Each lashing point of a steel deck needs a strut that leads its pull inward; 400 a year. Distances are from the deck's middle line.

Inboard there is a 40 mm square tube running lengthwise, its outer face at 260. Outboard there is the deck's 4 mm apron, inner face at 386. A 2 mm deck sheet lies on top of the tube, and the strut should support it at the same level. A 12 mm round bar, 380 from the middle line, butts against the strut's side at half the tube's height; it also lies against the apron, and is welded to both. A strap hook pulls that bar upward with 3 kN, 61 mm along from the strut's own middle. Assume that the apron gives no help. The underside is open to spray.

The strut works as a cantilever from the lengthwise tube, with some twist from the hook's offset. A closed section suits both, so I take 40 x 40 x 3 mm square tube in S235: it is as high as its neighbour, and the deck sheet lies flat on both.

Bending at the tube's face is 3,000 × 120 = 360 Nm. The section modulus, with rounded corners, is 4,660 mm³, so the stress is 77 MPa. The twist of 183 Nm adds about 22 MPa of shear. That leaves ample room below 235 MPa for the strut's weld to the lengthwise tube.

The strut can do without the apron, but the bar can't. The hook pulls 61 - 20 = 41 mm from the strut's side, which would put 123 Nm on the bar's end. With a section modulus of 170 mm³ that is about 725 MPa, far too much for the bar and its weld to the strut. So the bar's weld along the apron must carry the pull, and mustn't be left out.

The length is 386 - 260 = 126 mm, cut square at both ends. There are no holes or notches: the saw is the only operation, and the ends are closed by the pieces that they are welded to.

The model, in build123d:

```python
"""Outrigger, along x and centred on the origin, which lies 323 from the deck's middle line and at half the tube's height."""

from build123d import *

SHEET_T = 4
DECK_W = 780
TUBE, TUBE_WALL, TUBE_R, TUBE_X = 40, 3, 6, 240
OUTRIGGER_L = DECK_W / 2 - SHEET_T - TUBE_X - TUBE / 2
BUSH_D = 24
PIN_HOLE_D = 13


def square_tube(side, wall, r):
    with BuildSketch(Plane.YZ) as section:
        RectangleRounded(side, side, r)
        RectangleRounded(side - 2 * wall, side - 2 * wall, r - wall, mode=Mode.SUBTRACT)
    return section.sketch


length = OUTRIGGER_L
bushes = ()
pins = ()

with BuildPart() as part:
    extrude(square_tube(TUBE, TUBE_WALL, TUBE_R), amount=length / 2, both=True)
    for at in bushes:
        with Locations((at, 0, 0)):
            Cylinder((BUSH_D + 0.3) / 2, TUBE, mode=Mode.SUBTRACT)
    for at in pins:
        with Locations((at, 0, 0)):
            Cylinder(PIN_HOLE_D / 2, TUBE, rotation=(90, 0, 0), mode=Mode.SUBTRACT)

result = part.part
```
